Please design the leg that carries a rover's right middle wheel. It runs back from a knuckle, then down on the wheel's inboard side. All positions are from the knuckle's pivot centre.

- Knuckle: a 14 mm hexagon spigot, 30 long, pointing straight back from 18 behind and 2 above. It has an M5 thread in its tip and an M4 thread underneath, 10 from its root. At the root the hexagon flares by 0.8 a side, at 45 degrees. The arm there is 22 mm round.
- Wheel: centre 93 behind, 42 outboard, 62 below; 98 mm across, 84 wide.
- Motor holder: its neck is 22 mm wide and ends 4.5 inboard, from 13.5 to 28 above the axle. Two M4 threads face inboard, 5.5 either side of the axle and 21 above it. The motor, 25 mm round, runs inboard along the axle to 32.5 past the pivot, so the leg has to end above it.

The tread may be hit with 60 N sideways. Dusty, indoors. Production is five a year.

The wheel's inner edge is in line with the pivot, so the leg has to pass just inboard of it. I put its outer face 3 mm from the wheel. It is 16 mm thick, 34 wide at the top and 27 at the foot.

The neck sits in a pocket 1.5 mm deep, which locates it, and two M4 screws enter from counterbores behind. That is the weakest section: 60 N x 70 mm = 4.2 N m on the 11.8 x 14.5 mm of nylon left beside and between the counterbores, about 10 MPa.

The 22 mm tube has a hexagon socket with 0.4 mm of play. An M4 from below draws one flat tight, and epoxy fills the other gaps. A long M5 from the rear end pulls the tube onto the spigot; its head is sunk. Between socket and screw seat the tube is bored 11 mm to save weight.

Sintered PA12 makes tube and leg in one piece without tooling.

The model, in CadQuery:

```python
"""Middle leg right."""

import math
import cadquery as cq

KNUCKLE = cq.Vector(-97, 167, -44)
BOGIE = cq.Vector(KNUCKLE.x, 193, KNUCKLE.z)
AXLE_Z = -106
MIDDLE = cq.Vector(-4, 235, AXLE_Z)
ARM, ARM_BORE = 22, 11
SPIGOT, SPIGOT_L, TUBE_SPIGOT_L, SPIGOT_PLAY, SPIGOT_ROOT = 14, 20, 30, 0.4, 0.8
TUBE_Z, TUBE_SEAM, LEG_W = 2, 18, 34
NECK_W = 22
NECK_Z = (13.5, 28)
LEG_FACE, LEG_BACK, LEG_FOOT, CUP_PILOT = -45, -56, 27, 1.5
CUP_SCREWS, CUP_SCREW_SEAT = [(-5.5, 21), (5.5, 21)], -53.5

TUBE_END = MIDDLE.x - BOGIE.x + LEG_W / 2
TIE_SCREW_L = 60
TIE_SCREW_SEAT = TUBE_SEAM + TUBE_SPIGOT_L - 8 + TIE_SCREW_L


def tube_joint():
    """The seam of the tube, looking along the spigot."""
    return cq.Workplane("YZ", origin=(TUBE_SEAM, 0, TUBE_Z))


def hexagon(flats):
    """The socket's hexagon on the seam, with a flat underneath."""
    return tube_joint().center(0, SPIGOT_PLAY / 2).polygon(6, 2 * flats / math.sqrt(3))


def cross_screw(r):
    """On the axis of the spigot's screw, r from the arm's middle, looking in."""
    return cq.Workplane("XY", origin=(TUBE_SEAM + SPIGOT_L / 2, 0, TUBE_Z - r))


def socket(part):
    """The screw draws the spigot's lower flat against the socket's, which clocks it; epoxy fills the play round the other five."""
    flats = SPIGOT + SPIGOT_PLAY
    return (
        part.cut(hexagon(flats).extrude(TUBE_SPIGOT_L + 0.5))
        .cut(hexagon(flats + 2 * SPIGOT_ROOT).extrude(SPIGOT_ROOT, taper=45))
        .cut(cross_screw(ARM / 2 + 2).circle(8.2 / 2).extrude(3))
        .cut(cross_screw(ARM / 2).circle(4.5 / 2).extrude(ARM / 2))
    )


def cup_seat(part, axle):
    """The pilot pocket and screw holes for a motor cup."""
    pocket = (
        cq.Workplane("XY")
        .box(NECK_W + 0.5, CUP_PILOT + 1, NECK_Z[1] + 0.3, centered=(True, False, False))
        .translate((axle.x, axle.y + LEG_FACE - CUP_PILOT, axle.z))
    )
    seats = cq.Workplane("XZ", origin=(axle.x, axle.y + CUP_SCREW_SEAT, axle.z)).pushPoints(CUP_SCREWS)
    return (
        part.cut(pocket)
        .cut(seats.circle(4.5 / 2).extrude(-10))
        .cut(seats.circle(7.6 / 2).extrude(10))
    )


def leg_outline(axle, width):
    """Seen along the axle, a leg narrows toward its foot."""
    half = [(LEG_FOOT / 2 - 2, NECK_Z[0]), (LEG_FOOT / 2, NECK_Z[0] + 2), (LEG_FOOT / 2, 30), (width / 2, 46), (width / 2, 100)]
    return [(axle.x + x, axle.z + z) for x, z in half + [(-x, z) for x, z in reversed(half)]]


def make_middle_leg_right():
    """The bogie's rear tube with the leg that reaches down beside the middle wheel."""
    axle = MIDDLE - BOGIE
    face, back = axle.y + LEG_FACE, axle.y + LEG_BACK - 5
    outline = cq.Workplane("XZ", origin=(0, ARM, 0)).polyline(leg_outline(axle, LEG_W)).close().extrude(3 * ARM)
    leg = (
        cq.Workplane("YZ", origin=(TUBE_END - LEG_W, 0, 0))
        .polyline([(-4, 9.8), (-9.2, 7.6), (back, -12), (back, axle.z), (face, axle.z), (face, -14), (6, -7), (6, 2)])
        .close()
        .extrude(LEG_W)
        .intersect(outline)
    )
    part = (
        tube_joint()
        .circle(ARM / 2)
        .extrude(TUBE_END - TUBE_SEAM)
        .faces(">X")
        .edges()
        .fillet(1.8)
        .union(leg)
    )
    part = socket(part)
    part = part.cut(tube_joint().circle(ARM_BORE / 2).extrude(TIE_SCREW_SEAT - TUBE_SEAM - 12))
    part = part.cut(tube_joint().circle(5.5 / 2).extrude(TUBE_END - TUBE_SEAM))

    # the tie screw's head enters at the tube's end, with a lead-in chamfer
    r, lead, depth = 10.5 / 2, 1, TUBE_END - TIE_SCREW_SEAT + 1
    head = (
        cq.Workplane("XZ", origin=(TUBE_END, 0, TUBE_Z))
        .polyline([(0, 0), (0, r + lead), (-lead, r), (-depth, r), (-depth, 0)])
        .close()
        .revolve(360, (0, 0, 0), (1, 0, 0))
    )
    return cup_seat(part.cut(head), axle)


result = make_middle_leg_right()
```
